A small diaphragm pump shakes as it runs, and its plastic housing stands on a table at home. This part goes between the two.

- Pump: 110 g. Its motor is a plain cylinder, 27.7 mm across and 37 mm long.
- Housing: the motor lies in three ribs, about 1.5 mm thick, at 0 and ±10 mm along its axis. A saddle 12 mm wide, centred at 0, closes over it. Ribs and saddle share a round seat of 30.5 mm.
- The pump must neither touch the housing nor turn or creep in its seat.
- It should go on by hand. 30,000 a year.

Between the motor and its seat there is a gap of (30.5 − 27.7) / 2 = 1.4 mm all round. A soft foam tube fills it and keeps hard parts from touching.

I make the wall 2 mm. Closing the saddle squeezes it by 30%, which gives the grip that stops the motor turning or creeping, and still leaves foam that can move with the vibration. The bore is the motor's own 27.7 mm, so it slides on by hand and needs no glue.

The outer ribs reach a little under 11 mm from the middle. At 24 mm long the sleeve covers them with about 1 mm to spare at each end, and it fits well within the motor's 37 mm.

The section is constant, so the part is simply sawn from foam tube and needs no mould.

The model, in build123d:

```python
"""Pump sleeve."""

from functools import cache
from build123d import *

MOTOR_D = 27.7
SLEEVE_T = 2
SLEEVE_L = 24


def tube(path, d, bore=0):
    with BuildPart() as line:
        with BuildSketch(Plane(path @ 0, z_dir=path % 0)):
            Circle(d / 2)
            if bore:
                Circle(bore / 2, mode=Mode.SUBTRACT)
        sweep(path=path)
    return line.part


@cache
def make_pump_sleeve():
    return tube(Edge.make_line((-SLEEVE_L / 2, 0, 0), (SLEEVE_L / 2, 0, 0)), MOTOR_D + 2 * SLEEVE_T, MOTOR_D)


result = make_pump_sleeve()
```
